Belts run in a pocket on each side of a robot's wrist fork, under cast covers. Each joint needs a seal; one design should serve both sides.

Datum: centre of the pocket.

- Pocket: round-ended, 105 mm wide, end centres 145 mm apart. The flat rim round it is 126 mm wide outside, on the same centres. At one end, a notch for a motor, 44 mm wide, cuts the rim to 6 mm; a seal may span it.
- M4 screws at (±113.2, ±40.7), (0, ±57.5) and (±38, −57.5) mm, the same on both sides as seen from outside.
- Belts and pulleys fill the pocket, so nothing may reach inside its edge.
- The joint may stand open by up to 1.5 mm.
- At least IP54: this end works nearest to coolant and chips. Some grease inside.
- Covers come off to tension the belts.
- 800 a year, two per robot.

The rim is at most 10.5 mm wide and has eight screws in it, so the width left for sealing decides the shape.

The gasket covers nearly all of the rim: 125.4 mm wide outside, 105 mm inside, a band of 10.2 mm. Its inner edge is flush with the pocket's sides and round ends and cannot touch a belt. At the notch, nearly 6 mm of it still lies on the rim. The 4.5 mm screw holes leave about 2.8 mm of rubber inside and 3 mm outside. That is narrow but unbroken.

NBR resists coolant and grease. A sheet 1 mm thick, squeezed to about 0.8 mm, evens out the milled face of the fork and that of the cast cover.

Laser cutting holds the narrow edges round the holes and needs no die, which still suits 800 pieces a year. Seen from outside, the screw pattern is the same on both sides, so one gasket serves both.

The part in build123d (millimetres):

```python
"""Cover gasket."""

import math
from build123d import *

WRIST_X = 503  # forearm's flange to the wrist centre
CLEARANCES = {3: 3.4, 4: 4.5, 5: 5.5, 6: 6.6, 8: 9, 10: 11, 12: 13.5}
GASKET_T = 1


def polar(r, angle):
    return r * math.cos(math.radians(angle)), r * math.sin(math.radians(angle))


FORK_R = 63
FORK_X = 358
POCKET_RIM = 10.5
COVER_SPAN = WRIST_X - FORK_X
COVER_SCREW_R = 57.5
COVER_POINTS = [(s * (COVER_SPAN / 2 + polar(COVER_SCREW_R, a)[0]), polar(COVER_SCREW_R, a)[1]) for s in (-1, 1) for a in (-45, 45)] + [(0, COVER_SCREW_R), (0, -COVER_SCREW_R), (-38, -COVER_SCREW_R), (38, COVER_SCREW_R)]

with BuildPart() as gasket:
    with BuildSketch():
        SlotCenterToCenter(COVER_SPAN, 2 * FORK_R - 0.6)
        SlotCenterToCenter(COVER_SPAN, 2 * (FORK_R - POCKET_RIM), mode=Mode.SUBTRACT)
        with Locations(*COVER_POINTS):
            Circle(CLEARANCES[4] / 2, mode=Mode.SUBTRACT)
    extrude(amount=GASKET_T)

result = gasket.part
```
